- Closes the cell bay in a small drone's belly; opened by hand, without tools, at every charge.
- Datum: body centre, floor under the feet; nose toward -y; mm.
- Bay: x ±15.5, y -10.4 to 10.6. The shell's lower edge is at z 11.6; beyond x 12.9 it rises at 45° to z 13.8.
- Shell ledges, top z 11.6, at x ±11.6: 2.6 wide, y -11.4 to -12.6.
- Shell catch at x -2.3: edge y 15, top z 11.9, running back to a wall at y 15.7, in an opening 5.4 wide. Free height above it to z 22.
- The camera nose stands in front of the bay at y -10.4, 7.6 wide.
- An 8.5 g cell rests on the door and warms in use. Its plugs lie at x 12.4 to 15.4, y -3.7 to 6.8, undersides z 13.8.
- In a fall the cell pushes with up to 20 N.
- 200,000 a year.

Two needs pull apart: a fingernail must open the door, and 20 N from inside must not. So the latch is a U-spring, 5 mm wide and 1.1 mm thick, that rises into the body and comes down again behind the door. Two square barbs on its outer leg lie 0.6 mm over the catch. The cell's push draws them further in. A tab 1.8 mm proud of the door, with a small lip, frees them at an estimated 2.7 N.

At the front, two tabs 2.4 mm wide lie on the shell's ledges, and the door swings on them.

ABS is springy enough for this latch, and moulding makes door and spring in one. The plate is 0.95 mm thick, notched round the camera nose and bent up at 45° under the plugs, which two ribs carry. Six slots of 12 x 1.5 mm let the cell's heat out.

CAD program (build123d, mm):

```python
"""Battery door. ."""

import math
from build123d import *

TIP = 28.9  # a reach well past the door's edges, for cutting shapes
WALL = 0.95
DRAFT = 1
PLAY = 0.1  # a side, between mouldings
EDGE = 0.3  # broken edges and lead-ins
Z_DOOR = 10.65
Z_TUB = Z_DOOR + WALL
Z_BOTTOM = 13.8
Z_DECK = 22
CELL_L = 27.5
CELL_W = 20
BAY_X, BAY_FRONT = 15.5, -10.4
BAY_REAR = BAY_FRONT + CELL_W + 1
CELL_AT = (CELL_L / 2 - BAY_X + 0.15, (BAY_FRONT + BAY_REAR) / 2)  # the plugs lie at its right end
SKIRT_X, SKIRT_END = 12.9, 16  # the door's right side rises at 45 degrees under the plugs
TAB_X, TAB_W, TAB_L = 11.6, 2.4, 1.1
LATCH_X, LATCH_W, LATCH_T = -2.3, 5, 1.1
LATCH_Y, Z_LATCH, LATCH_R = 12.7, 17, 1.6  # its bow
CATCH_Y = 15
Z_CATCH = 11.9
LATCH_BARB, LATCH_BARB_W, LATCH_LEAD = 0.6, 1.5, 2.2
PRESS_TAB, PRESS_LIP = 1.8, 0.8  # stands under the door, with a lip for a fingernail
VENTS, VENT_PITCH, VENT_L, VENT_W = 6, 3.8, 12, 1.5
NOSE_X = 3.6
SOCKET_W = 6.2
SOCKET_T = 3
SOCKET_L = 6.5
PLUG_OUT = 4
SOCKET_AT = (BAY_X - PLAY - SOCKET_T / 2, 0.3, Z_BOTTOM + SOCKET_W / 2)  # its mouth, as stowed


def level(z):
    return Plane.XY.offset(z)


def tan(degrees):
    return math.tan(math.radians(degrees))


def panel(x0, x1, y0, y1, corner=0.0):
    """A rectangle by its edges."""
    with BuildSketch() as outline:
        with Locations(((x0 + x1) / 2, (y0 + y1) / 2)):
            Rectangle(abs(x1 - x0), abs(y1 - y0))
        if corner:
            fillet(outline.vertices(), corner)
    return outline.sketch


def under_door(depth=0.0, front=-TIP, rear=TIP):
    """All that lies under the door's inner face, or that much deeper in its wall."""
    knee, z = SKIRT_X + depth * tan(22.5), Z_TUB - depth
    top = knee + Z_BOTTOM - z
    with BuildPart() as space:
        with BuildSketch(Plane.XZ.offset(-rear)):
            Polygon((-TIP, 0), (TIP, 0), (TIP, Z_BOTTOM), (top, Z_BOTTOM), (knee, z), (-TIP, z), align=None)
        extrude(amount=rear - front)
    return space.part


def latch_profile():
    """The U-spring, from the door up over its bow and down to the press tab."""
    front, back, inside, low = LATCH_Y - LATCH_R, CATCH_Y - 0.15, LATCH_R - LATCH_T, Z_DOOR - PRESS_TAB
    with BuildSketch(Plane.YZ) as profile:
        with BuildLine():
            Polyline((front, Z_LATCH), (front - 0.15, Z_DOOR), (front - 0.15 + LATCH_T, Z_DOOR), (LATCH_Y - inside, Z_LATCH))
            ThreePointArc((LATCH_Y - inside, Z_LATCH), (LATCH_Y, Z_LATCH + inside), (LATCH_Y + inside, Z_LATCH))
            Polyline((LATCH_Y + inside, Z_LATCH), (back - LATCH_T, Z_CATCH), (back - LATCH_T + 0.1, low), (back + 0.1, low), (back, Z_CATCH), (LATCH_Y + LATCH_R, Z_LATCH))
            ThreePointArc((LATCH_Y + LATCH_R, Z_LATCH), (LATCH_Y, Z_LATCH + LATCH_R), (front, Z_LATCH))
        make_face()
    return profile.sketch


front, back, low = BAY_FRONT - WALL, CATCH_Y - 0.15, Z_DOOR - PRESS_TAB
with BuildPart() as door:
    with BuildSketch(level(Z_DOOR)):
        add(panel(-BAY_X - WALL, SKIRT_END, front, BAY_REAR + WALL, 1.5))
        add(panel(-NOSE_X - 0.4, NOSE_X + 0.4, -TIP, BAY_FRONT + 0.2), mode=Mode.SUBTRACT)
        with Locations(CELL_AT), GridLocations(VENT_PITCH, 0, VENTS, 1):
            SlotOverall(VENT_L, VENT_W, rotation=90, mode=Mode.SUBTRACT)
    extrude(amount=Z_BOTTOM - Z_DOOR)
    add(under_door(), mode=Mode.INTERSECT)
    add(under_door(WALL), mode=Mode.SUBTRACT)
    for y in (SOCKET_AT[1] - PLUG_OUT / 2, SOCKET_AT[1] + SOCKET_L / 2):  # two ribs carry the plugs
        with BuildSketch(Plane.XZ.offset(-y)):
            Polygon((SKIRT_X, Z_TUB), (SKIRT_X + Z_BOTTOM - Z_TUB, Z_BOTTOM), (SKIRT_X, Z_BOTTOM), align=None)
        extrude(amount=WALL / 2, both=True)
    for x in (-TAB_X, TAB_X):  # tabs, which lie on the shell's ledges
        extrude(level(Z_TUB) * panel(x - TAB_W / 2, x + TAB_W / 2, front - TAB_L, front + WALL, 0.4), WALL)
    with BuildPart():  # latch: the barbs lead in above and are square below, and the lip lies between them
        extrude(Pos(LATCH_X, 0, 0) * latch_profile(), LATCH_W / 2, both=True)
        z, tip = Z_CATCH + PLAY / 2, CATCH_Y + LATCH_BARB
        for side in (-1, 1):
            with BuildSketch(Plane.YZ.offset(LATCH_X + side * (LATCH_W - LATCH_BARB_W) / 2)):
                Polygon((back - 0.4, z), (tip, z), (tip, z + EDGE), (back - 0.4, z + EDGE + LATCH_LEAD), align=None)
            extrude(amount=LATCH_BARB_W / 2, both=True)
        with BuildSketch(Plane.YZ.offset(LATCH_X)):
            Polygon((back, low), (back + PRESS_LIP, low), (back + PRESS_LIP, low + 0.6), (back, low + 0.8), align=None)
        extrude(amount=LATCH_W / 2 - LATCH_BARB_W, both=True)
        outline = panel(LATCH_X - LATCH_W / 2, LATCH_X + LATCH_W / 2, 0, TIP)
        with BuildPart(mode=Mode.INTERSECT):
            extrude(level(Z_DOOR) * outline, Z_DECK - Z_DOOR, taper=DRAFT)
            extrude(level(Z_DOOR) * outline, -PRESS_TAB)

result = door.part
```
